A sprung feeler rides on the meat beside a slicer's blade and is taken off for washing every night. Three small pins on the arm serve it: one is its pivot, one its stop, and one holds the top of its spring. Each sits in a 5.2 mm hole in 2 mm stainless sheet. The feeler's cheek, 1.5 mm thick, hangs 6 mm off that sheet; it has a 6.2 mm pivot hole and a 6.2 mm slot for the stop, and a plunger at its far side, sprung with 21 N, keeps it from sliding off the pins. To come off it can move about 5 mm aside. The spring has 0.8 mm wire and a closed end coil of 9.6 mm bore, which must stay on the arm when the feeler is off. Each machine takes three, so 900 a year.

One shape can do all three jobs, so a single turned pin of stainless 304 is made 900 times instead of three kinds 300 times.

A 5 mm spigot fills the sheet's thickness and is plug welded from behind, which leaves the front clean. A 9 mm boss, 5.8 mm long, keeps the cheek off the sheet and leaves it 0.2 mm of play. The 5.95 mm tip fits loosely in the 6.2 mm hole and slot. It is 4.2 mm long, so the feeler clears it after moving 4.3 mm aside.

Round the boss runs a bead of 10.2 mm. The spring's 9.6 mm end coil snaps over it into a groove 1.3 mm wide, enough for the 0.8 mm wire. On the other two pins the bead does nothing.

The model, in FreeCAD:

```python
"""Feeler pin."""

import FreeCAD as App
import Part
from FreeCAD import Vector

SHEET = 2
YOKE_X = -124
FEELER_X = (-118, 112)
FEELER_PIN_LONG, FEELER_BOSS = 10, 9
BEAD_D, BEAD_Z, BEAD_FLANK = 10.2, (1.3, 2.9), 0.6  # the spring's closed end coil snaps into the groove behind this bead


def turned(line):
    """Revolves an outline (diameter, z) about z."""
    corners = [(0, line[0][1]), *((d / 2, z) for d, z in line), (0, line[-1][1])]
    points = [Vector(x, 0, z) for x, z in corners]
    face = Part.Face(Part.makePolygon(points + points[:1]))
    return face.revolve(Vector(0, 0, 0), Vector(0, 0, 1), 360)


BEAD = [
    (FEELER_BOSS, BEAD_Z[0]),
    (BEAD_D, BEAD_Z[0] + BEAD_FLANK),
    (BEAD_D, BEAD_Z[1] - BEAD_FLANK),
    (FEELER_BOSS, BEAD_Z[1]),
]

edge = 0.5  # chamfer on each outer corner
boss_top = FEELER_X[0] - YOKE_X - 0.2

pin = turned([
    (5 - 2 * edge, -SHEET),
    (5, -SHEET + edge),
    (5, 0),
    (FEELER_BOSS - 2 * edge, 0),
    (FEELER_BOSS, edge),
    *BEAD,
    (FEELER_BOSS, boss_top - edge),
    (FEELER_BOSS - 2 * edge, boss_top),
    (5.95, boss_top),
    (5.95, FEELER_PIN_LONG - edge),
    (5.95 - 2 * edge, FEELER_PIN_LONG),
])

result = pin
Part.show(result)
```
